Design the housing for a robot's power board. It hangs on a frame bar beside the arm. Datum: the board's centre, x toward the arm, y up.
- Board: 88 x 66 x 1.6 mm, holes 80 x 58 mm apart. It goes in from the front.
- Bar: horizontal, behind the housing, its slot for M5 nuts at y = 12.
- Fourteen leads, 3 to 4 mm thick, enter from below through a slit rubber strip that fills a 76 x 14 mm opening.
- Lid: 98 x 78 x 5 mm. At its arm end a tongue 44.6 mm wide and 4 mm long is thinned to 2.4 mm; at the other end two M3 screws sit at x = -53.5, y = ±24.
- The lid's 3 mm foam gasket, 4.5 mm wide, must be squeezed to 2.
- At the lid's height the arm's base begins at x = 52: no screwdriver gets in there.
- Dust and splashes. Three a year.

No tool reaches the arm end, so the lid is held there by a hook and screwed only at the free end. The hook is 44 mm wide, reaches 2.5 mm past the wall and over the lid's tongue, and has a small lead-in. At the other end two ears take M3 inserts. They stand 2 mm above the rim, so the screws pull the lid down to a stop and the gasket to exactly 2 mm.

The box is 98 x 78 x 28 mm with 2.5 mm walls and a 3 mm floor. At the rim the wall thickens inward to 4.5 mm for the gasket, which leaves an opening of 89 x 69 mm for the board. Four posts with 2.3 mm pilot holes carry it 10 mm off the box's back, clear of the two M5 screws in the floor.

Hook and inward rim are undercuts. Sintered PA12 makes them without tooling.

The model, in build123d:

```python
"""Power board carrier."""

from collections import namedtuple
from functools import cache
from build123d import *

Z = Vector(0, 0, 1)
SIDES = (-1, 1)
CLEAR = {2: 2.4, 2.5: 2.9, 3: 3.4, 4: 4.5, 5: 5.5, 6: 6.6, 8: 9}
PILOT = 2.3  # for ST2.9 screws in nylon
SHELF_Z = 232
GASKET = 2
POWER_Z = 220
POWER_HOLES = (80, 58)
POWER_BOX = (98, 78, 28)
BOX_WALL = 2.5
BOX_RIM = 4.5
ENTRY = (76, 11.5, 25.5)
POWER_LID, LID_TONGUE, LID_EAR = 5, (44, 4, 2.4), (9, 24)  # the hook's width, the tongue's length and thickness; the diameter of the lid's ears, and how far each lies off the middle
Bore = namedtuple("Bore", "at along d depth tap thread sink well point fine", defaults=(0, 0, 0, None, False, 0))


def corners(size, z=0.0):
    return [Vector(x * size[0] / 2, y * size[1] / 2, z) for x in SIDES for y in SIDES]


def facing(at, z_dir, x_dir=None):
    return Plane(origin=Vector(at), x_dir=x_dir, z_dir=z_dir).location


def plain(at, along, d, depth, well=None):
    return Bore(Vector(at), Vector(along), d, depth, well=well)


def clear(at, along, m, depth, well=None):
    return plain(at, along, CLEAR[m], depth, well)


def drill(holes):
    """Cuts these holes into the piece that is being built."""
    tools = []
    for h in holes:
        r, mouth = h.d / 2, (h.sink or h.tap or h.d) / 2
        outline = [(0, -h.well[1]), (h.well[0] / 2, -h.well[1]), (h.well[0] / 2, 0)] if h.well else [(0, 0)]
        outline += [(mouth, 0)] if outline[-1] != (mouth, 0) else []
        outline += [(r, mouth - r)] if h.sink else [(mouth, h.thread)] if h.tap else []
        if not h.tap or h.depth > h.thread:
            outline += [(r, h.thread)] * bool(h.tap) + [(r, h.depth)]
        outline += [(0, h.depth + 0.6 * r * h.point)]
        tools.append(facing(h.at, h.along) * Solid.revolve(Face(Wire.make_polygon([(x, 0, z) for x, z in outline])), 360, Axis.Z))
    add(tools, mode=Mode.SUBTRACT)


def block(x, y, z, mode=Mode.ADD):
    """A box between the limits of each axis."""
    add(Solid.make_box(abs(x[1] - x[0]), abs(y[1] - y[0]), abs(z[1] - z[0]), Plane(origin=(min(x), min(y), min(z)))), mode=mode)


def boss(at, along, d, length, mode=Mode.ADD):
    add(Solid.make_cylinder(d / 2, length, Plane(origin=Vector(at), z_dir=Vector(along))), mode=mode)


def down_through(thickness, m, *spots, z=0.0):
    return [clear((x, y, z + thickness), -Z, m, thickness) for x, y in spots]


def mirrored(*spots):
    return [(x, side * y) for x, y in spots for side in SIDES]


STANDOFF = 10
POWER_CARRIER_HOLES = down_through(3, 5, *[(x * 22, SHELF_Z - POWER_Z) for x in SIDES])


def box_section(wall, z):
    with BuildSketch(Plane.XY.offset(z)) as section:
        RectangleRounded(POWER_BOX[0] - 2 * wall, POWER_BOX[1] - 2 * wall, max(4 - wall, 1))
    return section.sketch


BOX_END, LID_UNDER = POWER_BOX[0] / 2, POWER_BOX[2] + GASKET
POWER_COVER_SCREWS = down_through(POWER_LID, 3, *mirrored((-BOX_END - LID_EAR[0] / 2, LID_EAR[1])), z=LID_UNDER)


@cache
def make_power_box():
    """It keeps board and leads, which enter from below. The lid hooks in at the end beside the arm, and is screwed at the free end.
    The origin lies behind the board's centre, on the box's back; z runs out to the lid"""
    rim, (wide, long, thick) = POWER_BOX[2], LID_TONGUE
    with BuildPart() as box:
        extrude(box_section(0, 0), rim)
        extrude(box_section(BOX_WALL, 3), rim - 3 - BOX_WALL, mode=Mode.SUBTRACT)
        extrude(box_section(BOX_RIM, 3), rim, mode=Mode.SUBTRACT)
        for p in corners(POWER_HOLES):
            boss(p, Z, 7, STANDOFF)
        for h in POWER_COVER_SCREWS:
            boss((h.at.X, h.at.Y, LID_UNDER), -Z, LID_EAR[0] - 0.6, 12)
            block((h.at.X, 1 - BOX_END), (h.at.Y - 4, h.at.Y + 4), (LID_UNDER - 12, rim))
        with BuildSketch(Plane.XZ):
            top, under = LID_UNDER + POWER_LID, LID_UNDER + thick
            Polygon((BOX_END - 1, rim - 8), (BOX_END + 2.5, rim - 5), (BOX_END + 2.5, top - 2), (BOX_END + 0.5, top), (BOX_END - long + 0.5, top), (BOX_END - long + 0.5, under + 0.6),
                    (BOX_END - long + 1.5, under), (BOX_END + 0.2, under), (BOX_END + 0.2, rim), (BOX_END - 1, rim), align=None)
        extrude(amount=wide / 2, both=True)
        block((-ENTRY[0] / 2, ENTRY[0] / 2), (-POWER_BOX[1] / 2, BOX_WALL - POWER_BOX[1] / 2), ENTRY[1:], Mode.SUBTRACT)
        drill([plain(p, -Z, PILOT, 9) for p in corners(POWER_HOLES, STANDOFF)] + POWER_CARRIER_HOLES + [plain(h.at - Z * POWER_LID, -Z, 4, 6) for h in POWER_COVER_SCREWS])
    return box.part


result = make_power_box()
```
